- Outer half of a hollow arm of a pool robot's carrying handle. The same piece must serve left and right.
- Datum: pivot axis, x along the arm; z = 0 at the seam, plus outward.
- Inner half: seam outline through (x, ±y, radius) -25, 19, R22.2; 50, 34, R200; 150, 38, R150; 215, 30, R32.6. A 1.5 mm tongue stands 1.35 mm inside its edge. It has an opening from x = 22 to 142, up to 38 mm wide, and carries the other half of the cable clip, mirrored at the seam.
- Pivot stub: 9.9 mm, ends at z = 2.8 with a 12 x 1 washer and an 8 mm screw head. A soft cap, 14.8 x 3 mm, closes the access.
- A foam block inside reaches z = 21.9 at x = 160 to 185 and must be held down.
- A 10 mm cable lies in the seam plane at y = -42.6, near x = 88, and must snap in.
- Outward room: 27 mm.
- Lift: 75 N per arm. Sun, pool water. 80,000 a year.

The arm wants to be light and closed by a weld, so it is a shell of UV-stabilised PP with 2.5 mm walls, which thin to 1.7 mm where the far end slopes in. It is symmetrical about its length apart from the cable clip, which lies on the seam.

The shell is 24 mm deep, inside the 27 mm allowed, and narrows outward so it leaves the mould. Its roof presses the foam by 0.4 mm. The opening is carried through with its own wall, which ties roof and seam together.

At the seam, the inner half of the wall is cut back 1.6 mm for the 1.5 mm tongue, so the halves find each other before welding. Flat seam faces would give an ultrasonic weld no edge to melt first, so this half has a pointed ridge, 0.5 mm high and 0.6 mm wide, along the 1.25 mm of rim outside the tongue and round the opening. Its point of 60 degrees suits PP, which sets fast; the inner half's seam stays flat, and the ridge melts away as the two close. The horn presses on the roof, 24 mm from the seam, and PP damps the sound on the way, so a trial weld must still show that the ridge melts all round. A 13 mm well lets washer and screw down to a 2.5 mm floor with a 10.3 mm hole; the washer stands 0.3 mm clear, so the arm turns. The well's mouth is 14.4 mm wide and grips the cap.

The half clip ends in a lip. With its twin it leaves an 8.2 mm mouth for the 10 mm cable.

CAD program (FreeCAD, mm):

```python
"""Outer half of an arm. x runs along it from the pivot axis; the seam lies at z = 172 here, and plus is outward."""

import math
import FreeCAD as App
import Part
from FreeCAD import Vector

WALL = 2.5
AXLE_ROUND = 9.9
CABLE_D = 10
ARM_SPLIT = 172
ARM_OUT = 196
TONGUE = 1.5
ARM_CLIP, ARM_CLIP_Y, PIVOT_CAP_D, PIVOT_CAP_T = (82, 94), -42.6, 14.4, 3
EYE_PLAN = [(22, -7, 7), (90, -20, 120), (142, -15, 16), (142, 15, 16), (90, 20, 120), (22, 7, 7)]
RIDGE_HIGH, RIDGE_W = 0.5, 0.6  # of the weld's ridge, as moulded


def lean(draft, height):
    return abs(height) * math.tan(math.radians(draft))


def rect(x0, x1, y0, y1):
    return [(x0, y0, 0), (x1, y0, 0), (x1, y1, 0), (x0, y1, 0)]


def ring(points, inset=0, z=0):
    """The outline through corners (x, y, radius) at height z, drawn in by inset. Radii too large for their edges are cut down to fit."""
    p = [Vector(x, y, z) for x, y, r in points]
    turn = math.copysign(1, sum(a.cross(b).z for a, b in zip(p, p[1:] + p[:1])))
    ways = [(b - a).normalize() for a, b in zip(p, p[1:] + p[:1])]
    inward = [Vector(-w.y, w.x, 0) * turn for w in ways]
    p = [c + (inward[k - 1] + inward[k]) * (inset / (1 + inward[k - 1].dot(inward[k]))) for k, c in enumerate(p)]
    bends = [math.atan2(ways[k - 1].cross(w).z, ways[k - 1].dot(w)) for k, w in enumerate(ways)]
    legs = [max(r - inset * math.copysign(1, b * turn), 0.3) * math.tan(abs(b) / 2) if r else 0 for (x, y, r), b in zip(points, bends)]
    fits = [min(1, 0.96 * (p[k] - p[k - 1]).Length / max(legs[k - 1] + legs[k], 1e-9)) for k in range(len(p))]
    legs = [leg * min(fits[k], fits[(k + 1) % len(p)]) for k, leg in enumerate(legs)]
    edges = []
    for k, c in enumerate(p):
        after = (k + 1) % len(p)
        a, b, end = c - ways[k - 1] * legs[k], c + ways[k] * legs[k], p[after] - ways[k] * legs[after]
        if legs[k]:
            middle = c + (ways[k] - ways[k - 1]).normalize() * (legs[k] * math.tan(abs(bends[k]) / 4))
            edges.append(Part.Arc(a, middle, b).toShape())
        edges.append(Part.LineSegment(b, end).toShape())
    return Part.Wire(edges)


def Stack(*levels):
    """A loft through levels (corners, inset, z)."""
    return Part.makeLoft([ring(*level) for level in levels], True, True)


def Prism(points, z0, z1, draft=1, inset=0):
    """An outline extruded from z0 to z1, where the draft has drawn it in."""
    if not draft:
        return Part.Face(ring(points, inset, z0)).extrude(Vector(0, 0, z1 - z0))
    return Stack((points, inset, z0), (points, inset + lean(draft, z1 - z0), z1))


def arm_plan(rear=0):
    half = [(-25, 19, 24), (50, 34, 200), (150, 38, 150), (215 - rear, 30, 36)]
    return [*((s, -t, r) for s, t, r in half), *reversed(half)]


def arm_form(inset=0):
    """The outer half of an arm. Left and right arm are the same, turned over."""
    split = ARM_SPLIT - inset
    form = Stack((arm_plan(), inset, split), (arm_plan(2), inset + 0.7, 183), (arm_plan(9), inset + 2.6, 191 - 0.4 * inset), (arm_plan(20), 0.4 * inset + 6, ARM_OUT - inset))
    eye = Stack((EYE_PLAN, -inset, split - 1), (EYE_PLAN, -inset - 0.8, 184), (EYE_PLAN, -inset - 2.6, 192 - 0.4 * inset), (EYE_PLAN, -0.3 * inset - 6, ARM_OUT + 0.5 - inset))
    # well of the pivot screw
    foot = ARM_SPLIT + WALL - inset - 0.5 * bool(inset)
    high = ARM_OUT + 1 - foot
    well = Part.makeCone(13 / 2 + inset, 13 / 2 + inset + lean(1, high), high, Vector(0, 0, foot))
    return form.cut(eye).cut(well)


def clip_jaw():
    """The outer half of the clip that holds the 10 mm cable."""
    level, seat, lip = ARM_SPLIT + CABLE_D / 2, ARM_CLIP_Y + CABLE_D / 2, ARM_CLIP_Y - 6.4
    jaw = Prism(rect(*ARM_CLIP, lip, -33), level, level + 2)
    jaw = jaw.fuse(Prism(rect(*ARM_CLIP, seat, -33), level, ARM_SPLIT))
    return jaw.fuse(Prism(rect(*ARM_CLIP, lip, lip + 2), level, level - 0.9, 20))


arm = arm_form().fuse(clip_jaw()).removeSplitter()
arm = arm.cut(arm_form(WALL))

# rebate for the tongue of the inner half
rebate = Prism(arm_plan(), ARM_SPLIT, ARM_SPLIT + TONGUE + 0.1, 2, WALL / 2)
rebate = rebate.cut(Prism(arm_plan(), ARM_SPLIT - 1, ARM_SPLIT + 3, 0, 2 * WALL))
arm = arm.cut(rebate)

# ridge that the ultrasonic weld melts, on the rim outside the tongue and round the opening
for outline, middle in ((arm_plan(), WALL / 4), (EYE_PLAN, -WALL / 2)):
    ridge = Prism(outline, ARM_SPLIT, ARM_SPLIT - RIDGE_HIGH, 30, middle - RIDGE_W / 2)
    ridge = ridge.cut(Prism(outline, ARM_SPLIT, ARM_SPLIT - RIDGE_HIGH, -30, middle + RIDGE_W / 2))
    arm = arm.fuse(ridge)

arm = arm.cut(Part.makeCylinder((AXLE_ROUND + 0.4) / 2, ARM_OUT - ARM_SPLIT + 1, Vector(0, 0, ARM_SPLIT - 1)))
arm = arm.cut(Part.makeCylinder(PIVOT_CAP_D / 2, PIVOT_CAP_T + 1, Vector(0, 0, ARM_OUT - PIVOT_CAP_T)))

result = arm.removeSplitter()
Part.show(result)
```
